- Fixed bearing on which a small plastic track roller turns, outside a robot's gear cover.
- Everything is measured from the cover's flat pad, 14 mm across with a 6.2 mm hole.
- The roller's bore is 9.1 mm for its first 9.6 mm; beyond that it opens to 13.6 mm.
- One M6 button-head screw holds the assembly to the cover. Its head is 3.3 mm high and must end within 15 mm of the pad, where the track's edge runs.
- The roller turns at about 1,150 rpm and may be pressed with 352 N.
- Rain and grit; the roller is replaced in the field.
- Yearly need: 24.

The screw must be tight while the roller stays free, so the bush takes the clamping force and the roller sits round it. Plastic would creep under the screw; 303 stainless doesn't, resists rain and turns easily from bar.

The shank is 9 mm in diameter, 0.1 mm under the roller's bore, and 10 mm long, which gives the roller 0.4 mm of end play. A 13 mm flange stops the roller from coming off and still fits its 13.6 mm recess. At 1.5 mm thick it brings the screw's head to 14.8 mm, just inside the track's edge. The 6.2 mm hole fits the M6 screw closely, so the bush sits central. But the fillet under the screw's head, up to 6.8 mm across, would ride on a sharp edge at the flange and keep the head from seating flat. So that edge has a 0.4 mm chamfer, which opens it to 7 mm.

The part in OpenSCAD (millimetres):

```openscad
// Roller bush.

$fn = 96;

roller_hole = 6.2;
bush_d = 9;
bush_l = 10;
bush_flange_d = 13;
bush_flange = 1.5;

edge_chamfer = 0.3;
hole_chamfer = 0.4;  // clears the fillet under the screw's head

module half_section() {
    hole_r = roller_hole / 2;
    bush_r = bush_d / 2;
    flange_r = bush_flange_d / 2;
    top = bush_l + bush_flange;

    polygon([
        [hole_r, 0],
        [bush_r - edge_chamfer, 0],
        [bush_r, edge_chamfer],
        [bush_r, bush_l],
        [flange_r, bush_l],
        [flange_r, top - edge_chamfer],
        [flange_r - edge_chamfer, top],
        [hole_r + hole_chamfer, top],
        [hole_r, top - hole_chamfer]
    ]);
}

rotate_extrude() half_section();
```
